Behind the elbow of a lift arm hangs a 40 kg rope hoist, and this part joins it to the arm. Distances are from the elbow's vertical axis. The part is welded to a flat at 76 mm, cut 64.4 mm wide and 91.9 mm high into the round elbow housing, and to a mounting plate, 127 mm wide and 155 mm high, whose near face is at 135.3 mm. The hoist's weight acts at about 268 mm. Its rope pulls it toward the elbow with up to 1,890 N, along a line 156 mm above this part's centre. The arm's earth strap needs an M4 thread in one side. It works indoors, painted with the arm, and we need 300 a year.

The rope loads this piece more than the weight does: 1,890 N × 0.156 m = 295 N m, against 392 N × 0.192 m = 75 N m at the housing. The two act in opposite senses, but the rope alone is the safe case to design for.

Both moments act in the vertical plane, so I stand an oblong S355 tube upright, 88.9 mm high and 63.5 mm wide with a 4.76 mm wall. With its round corners, its section modulus is 30,500 mm³, which gives about 10 MPa in bending and 1.5 MPa in compression. The closed section also resists twist if the hoist is heavier on one side.

The size fits well inside the plate's 127 × 155 mm and leaves room to weld all round. It only just fits the housing's flat. Above and below, a gap of 1.5 mm is left, which the weld bridges; at the sides the flat is open and ends 0.5 mm beyond the tube, so the weld there lies on the housing's round. Both ends are sawn square, 59.3 mm apart, to fill the space between flat and plate. The M4 thread for the earth screw is halfway along one tall side and is tapped after welding. Paint in the thread or under the strap's ring terminal could keep the strap from earthing the arm, so I have an M4 screw with a 12 mm washer put in the hole before painting and taken out afterwards. It leaves the thread and a spot 12 mm across bare, enough for the 9 mm terminal. The bare rim around the terminal is greased against rust once the strap is on.

The model, in OpenSCAD:

```openscad
// Tail. The origin is the middle of the end on the housing's flat, 76 mm from the elbow's axis; z points away from the elbow, y up.

$fn = 96;

PLATE_13 = 12.7;
// the tube's height, width and wall
TUBE_W = 88.9;
TUBE_NARROW = 63.5;
TUBE_WALL = 4.76;
TAIL_EARTH_Z = 30;  // along the tail
TAIL_FLAT = 76;
HOIST_FACE = 148;
TAIL_L = HOIST_FACE - PLATE_13 - TAIL_FLAT;
eps = 0.01;

module rounded_rectangle(width, height, r) {
    offset(r = r)
        square([width - 2 * r, height - 2 * r], center = true);
}

module box_section(width, height, wall) {
    difference() {
        rounded_rectangle(width, height, 2 * wall);
        rounded_rectangle(width - 2 * wall, height - 2 * wall, wall);
    }
}

module oblong_tube(length) {
    linear_extrude(length)
        box_section(TUBE_NARROW, TUBE_W, TUBE_WALL);
}

module tail() {
    difference() {
        oblong_tube(TAIL_L);
        // M4; the thread and a spot 12 mm across are masked from the paint
        translate([-TUBE_NARROW / 2 - eps, 0, TAIL_EARTH_Z])
            rotate([0, 90, 0])
                cylinder(d = 4, h = TUBE_WALL + 2 * eps);
    }
}

tail();
```
